Design the hollow spindle of a welding positioner, which turns the work at up to 5 rpm; 60 a year. Zero is the front face of the front bearing, positive to the rear.

Two ball bearings, 45 mm bore and 16 mm wide, start at 0 and 70 mm, and their housing at 0. Spacers on the spindle fill 16 to 70 mm, between the inner rings, and 86 to 90 mm, ahead of the gear. A gear with a 44 mm bore and an 8 mm key sits from 90 to 104 mm. A washer with a 6 mm tab and an M40 × 1.5 locknut follow, to 114.3 mm.

In front, an insulating cup with a 44 mm bore, 9 mm deep, seats at -12 mm. The faceplate pulls on it with six M8 screws on a 76 mm circle and is clocked by a 6 mm ceramic pin midway between two of them. A 28 mm passage must stay clear. It sees spatter, 46 N m of torque, 60 N m when the motor stalls, and 40 N m of bending at the front bearing.

A 30 mm bore keeps the passage clear and leaves 7.5 mm of wall under the bearings. Bending there is 40,000 / 7,180 = 6 MPa, so the fits and threads decide the shape. It is turned from C45, the slots are milled and the bearing seats ground to k6.

The front flange is 96 mm across and 10 mm thick, which gives M8 its thread. A 43.97 mm pilot centres the cup. Behind the flange a 53 mm shoulder stops the first inner ring and holds the flange 2 mm off the housing, a narrow gap that keeps spatter from the seal.

The diameters step down to the rear, 45, 44 and 40 mm, so everything goes on from that end, the bearings under a press, and one locknut clamps it all. At a stall the key sees 60 N m / 22 mm = 2.7 kN, about 63 MPa on the slot's side. The thinnest wall is 2 mm, under the slot for the washer's tab. It starts at the rear end of the key, where hardly any torque passes.

The part in CadQuery (millimetres):

```python
"""Spindle. Hollow, with k6 seats for the bearings. z runs to the rear; the brief's zero, the front bearing's front face, lies at z = -57"""

import math
import cadquery as cq

LEAD_IN = 0.5
TABLE_T = 10
TABLE_FRONT = -82
TABLE_BACK = TABLE_FRONT + TABLE_T
PILOT_D = 44
PILOT_L = 8.5
FLANGE_D = 96
FLANGE_T = 10
FLANGE_PCD = 76
CUP_T = 3
PASSAGE = 30
FLANGE_Y = TABLE_BACK + CUP_T  # front face of the spindle's flange
SLIP = 0.03  # comes off the pilot
BEARING_BORE = 45
BEARING_W = 16
BEARING_SPAN = 70
BEARING_Y = FLANGE_Y + FLANGE_T + 2  # front face of the front bearing and of the housing
SHOULDER_D = 53
HOUSING_END = BEARING_Y + BEARING_SPAN + BEARING_W
HUB_D = 44
NUT_THREAD = 40
TAB_W = 6
NUT_RELIEF, BEARING_SEAT, HUB_SEAT = NUT_THREAD - 2.4, BEARING_BORE + 0.01, HUB_D - 0.04  # the seats are k6 and f7
KEY = (8, 7, 12, 4, 3.3)  # DIN 6885: width, height, length, depth in the shaft, depth in the hub
KEY_Y, SPINDLE_END, DOWEL_ANGLE, DOWEL_SEAT = 39, 59, 30, 6.1  # the ceramic dowel only clocks the faceplate
TAB_SLOT = (TAB_W + 0.4, 3, 22, SPINDLE_END - 4)  # width, depth, length, middle
GEAR_Y = 33
GEAR_W = 14
GEAR_REAR = GEAR_Y + GEAR_W


def polar(r, angle):
    return r * math.cos(math.radians(angle)), r * math.sin(math.radians(angle))


def half_section(*points):
    """Half the section of a turned piece: (diameter, z), or (diameter, z, chamfer)."""
    corners = [cq.Vector(point[0] / 2, point[1]) for point in points]
    outline = []
    for k, (point, corner) in enumerate(zip(points, corners)):
        sides = corners[k - 1], corners[(k + 1) % len(corners)]
        outline += [corner + (side - corner).normalized() * point[2] for side in sides] if len(point) == 3 else [corner]
    return cq.Workplane("XZ").polyline(outline).close()


nose, back, seat, hub = FLANGE_Y - PILOT_L, FLANGE_Y + FLANGE_T, BEARING_SEAT, HUB_SEAT
spindle = half_section(
    (PASSAGE, nose, LEAD_IN), (PILOT_D - SLIP, nose, LEAD_IN), (PILOT_D - SLIP, FLANGE_Y), (FLANGE_D, FLANGE_Y, LEAD_IN),
    (FLANGE_D, back, LEAD_IN), (SHOULDER_D, back), (SHOULDER_D, BEARING_Y), (seat, BEARING_Y), (seat, HOUSING_END + 1),
    (hub, HOUSING_END + 3), (hub, GEAR_REAR - 2, LEAD_IN), (NUT_RELIEF, GEAR_REAR - 2), (NUT_RELIEF, GEAR_REAR + 1),
    (NUT_THREAD, GEAR_REAR + 1), (NUT_THREAD, SPINDLE_END, 1), (PASSAGE, SPINDLE_END, LEAD_IN),
).revolve(360, (0, 0, 0), (0, 1, 0))

flange = cq.Workplane("XY", origin=(0, 0, FLANGE_Y))
spindle = spindle.cut(flange.polarArray(FLANGE_PCD / 2, 0, 360, 6).circle(8 / 2).extrude(FLANGE_T))
spindle = spindle.cut(flange.pushPoints([polar(FLANGE_PCD / 2, -DOWEL_ANGLE)]).circle(DOWEL_SEAT / 2).extrude(FLANGE_T))

# keyseat, and the slot for the washer's tab
for floor, middle, length, width in (
    (HUB_D / 2 - KEY[3], KEY_Y, KEY[2] + KEY[0], KEY[0]),
    (NUT_THREAD / 2 - TAB_SLOT[1], TAB_SLOT[3], TAB_SLOT[2], TAB_SLOT[0]),
):
    spindle = spindle.cut(cq.Workplane("YZ", origin=(floor, 0, middle)).slot2D(length, width, 90).extrude(10))

result = spindle
```
